Each shin of a toy robot glows when it scores or is hit. Design the light window; we need 200,000 a year, two per robot.

Measure x across the shin and z up it from the knee's centre, and y back from a plane 11 mm behind that centre, mm. The opening is a six-sided hole with corners at (x ±5, z -35.4), (±5.3, -43.8) and (±1.3, -54.5). It passes through a flat frame whose front is at y = -30.3 and whose back is at y = -28.8. Behind the frame, a ledge at least 0.7 mm wide runs all round the hole, out to the shin's walls; below the hole it is over 3 mm wide.

A 3 mm lamp sits at y = -17.5, pointing down, with its tip at z = -34. It should light the whole window and not show as a dot. The window goes in from behind and must not be pushed out or in by a child's finger.

The window must spread a point of light and stay put in a hole with little edge to hold. I use frosted polycarbonate, which passes light and takes knocks better than a clear brittle plastic. The frosting comes from the mould's surface, so it needs no later step.

The part has two steps of 1.1 mm each. The front step follows the opening with 0.1 mm clearance per side and ends 0.4 mm behind the frame's face, which keeps it from being scratched. The rear step is a flange 0.65 mm larger than the opening all round. It bears on the ledge, so a finger can't pull the window out forwards, and cement on it resists a push inwards.

The gate goes on the flange's short bottom edge, where the frame hides its mark and the wide ledge leaves room for it. At the top and sides the walls can stand as little as 0.05 mm from the flange, and a gate mark would jam there. The lamp stands about 10 mm behind the window with its tip just above the opening, so nobody who looks level or from above has it straight behind the window. It points down past the window, but the lower end lies only about 27° off its axis and gets direct light. The top gets mostly scattered light and will be dimmer; a trial with the chosen lamp must show that it still glows enough.

The model, in CadQuery:

```python
"""Shin window, in the brief's x, y and z; its flange is cemented behind the frame round the hole."""

import cadquery as cq

WALL = 1.5
DRAFT = 1.0
FRAME_Y, WINDOW_T = -30.3, 1.1
WINDOW = [(5, -35.4), (5.3, -43.8), (1.3, -54.5)]


def both(points):
    """Half of an outline, completed by its mirror image."""
    return [*points, *((-x, z) for x, z in reversed(points))]


def outline(by):
    """The window's outline on the back of the frame, offset outwards with sharp corners."""
    return (
        cq.Workplane("XZ", origin=(0, FRAME_Y + WALL, 0))
        .polyline(both(WINDOW))
        .close()
        .offset2D(by, "intersection")
    )


flange = outline(0.65).extrude(-WINDOW_T)
pane = outline(-0.1).extrude(WINDOW_T, taper=DRAFT)

result = flange.union(pane)
```
